Three of these posts stand across the nose of a tracked platform's chassis and hold its removable front plate.

From the post's foot, level with the chassis' bottom: the frame member above has its underside at 235 mm. The plate has 9 mm holes at 69 and 208 mm, on the post's centre line. The plate's back and the front edge of the floor bearer are 40 mm apart, and the post joins both.

If the machine drives into a stump, one post may take its full push of 10.5 kN at mid-height. The plate comes off for service, and nobody can reach behind the post's front wall. The nose meets wet grass and mud. Make 600 a year.

A 40 x 40 x 4 box tube fills the space between plate and bearer and gives both a flat face. It is sawn to 235 mm and welded at top and foot.

For the stump, treat the post as a beam held at its ends: 10.5 kN x 235 / 4 = 617 N m. The section there has about 5,800 mm³, so the stress is 106 MPa. The plate's holes lie nearer the ends, where the moment is smaller. S235 is enough.

The plate's holes suit M8 bolts. With the inside out of reach, the threads have to be set from the front, so the front wall alone is drilled 11 mm at 69 and 208 mm for M8 rivet nuts. The rear wall stays whole.

CAD program (build123d, mm):

```python
"""Front post."""

from build123d import *

TUBE = (40, 40, 4)
CHASSIS_LOW = 145
CHASSIS_TOP = 420
RAIL_LOW = CHASSIS_TOP - 40
RIVET_NUT = {5: (7, 12, 5), 8: (11, 16, 7)}  # hole, length, and the depth at which the thread begins
FRONT_BOLT_Z = (214, 353)
Y = Vector(0, 1, 0)
UP = (Align.CENTER, Align.CENTER, Align.MIN)
CUT = Mode.SUBTRACT


def box_section(width, height, wall):
    with BuildSketch() as sketch:
        RectangleRounded(width, height, 1.5 * wall)
        RectangleRounded(width - 2 * wall, height - 2 * wall, wall / 2, mode=CUT)
    return sketch.sketch


section = TUBE
length = RAIL_LOW - CHASSIS_LOW
places = [z - CHASSIS_LOW for z in FRONT_BOLT_Z]
diameter = RIVET_NUT[8][0]

with BuildPart() as tube:
    extrude(box_section(*section), amount=length)
    with Locations([Plane((0, 0, z), z_dir=Y) for z in places]):
        Cylinder(diameter / 2, section[1], align=UP, mode=CUT)

result = tube.part
```
